Rolls of tape on a coil winder sit between two flanges. This is the outer one, which the operator takes off to change the roll.

- Shaft: M10 thread, turning with the inner flange. A knurled nut with a 20 mm collar presses this part against the roll.
- An M4 pin from the inner flange, 25.5 mm from the axis, must take it round with the reel.
- Tape cores are 76 mm across, and rolls go up to about 95 mm.
- A spinning bobbin, 34 mm across, can stand beside the reel with its axis 68.8 mm from the reel's.
- Drag on the reel is 0.05 N m.
- It is pulled off and put on by hand, and the tape's edge slides along it.
- 500 a year.

The tape's edge should slide, and a hand should find no sharp rim. Acetal does the first, and a 0.5 mm chamfer on the outer side the second. The disc is cut by laser from 3 mm sheet, and only the chamfer needs a second step.

The diameter is caught between roll and bobbin. A 95 mm roll needs a little cover, while the bobbin leaves 68.8 − 17 = 51.8 mm of radius. I take 101 mm: 3 mm of rim beyond the tape and 1.3 mm of air to the bobbin.

The bore is 10.2 mm, so that the disc slips over the thread. A 4.5 mm hole takes the M4 pin loosely. It lies inside the tape's core and outside the nut's collar, so neither covers it. The drag puts only 0.05 / 0.0255 = 2 N on the pin, which 3 mm of plastic bears easily.

The part in build123d (millimetres):

```python
"""Outer disc."""

from math import cos, radians, sin
from build123d import *

def polar(r, angle, about=(0, 0)):
    return about[0] + r * cos(radians(angle)), about[1] + r * sin(radians(angle))


CLEAR = {3: 3.4, 4: 4.5, 5: 5.5, 6: 6.6, 8: 9}
REEL_D = 101
REEL_T = 3
REEL_SHAFT_D = 10
REEL_PIN_AT = polar(25.5, 122)


def turned(*steps, bore=0, start=0):
    """Half section about z: each step is (diameter, length), or (diameter, diameter, length) for a cone."""
    line, z = [(bore / 2, start)], start
    for *d, length in steps:
        line += [(d[0] / 2, z), (d[-1] / 2, z + length)]
        z += length
    with BuildSketch(Plane.XZ) as section:
        Polygon(*dict.fromkeys([*line, (bore / 2, z)]), align=None)
    return section.sketch


def pierce(spots, d):
    with Locations(*spots):
        Hole(d / 2)


with BuildPart() as disc:
    revolve(turned((REEL_D, REEL_T - 0.5), (REEL_D, REEL_D - 1, 0.5), bore=REEL_SHAFT_D + 0.2))
    pierce([REEL_PIN_AT], CLEAR[4])

result = disc.part
```
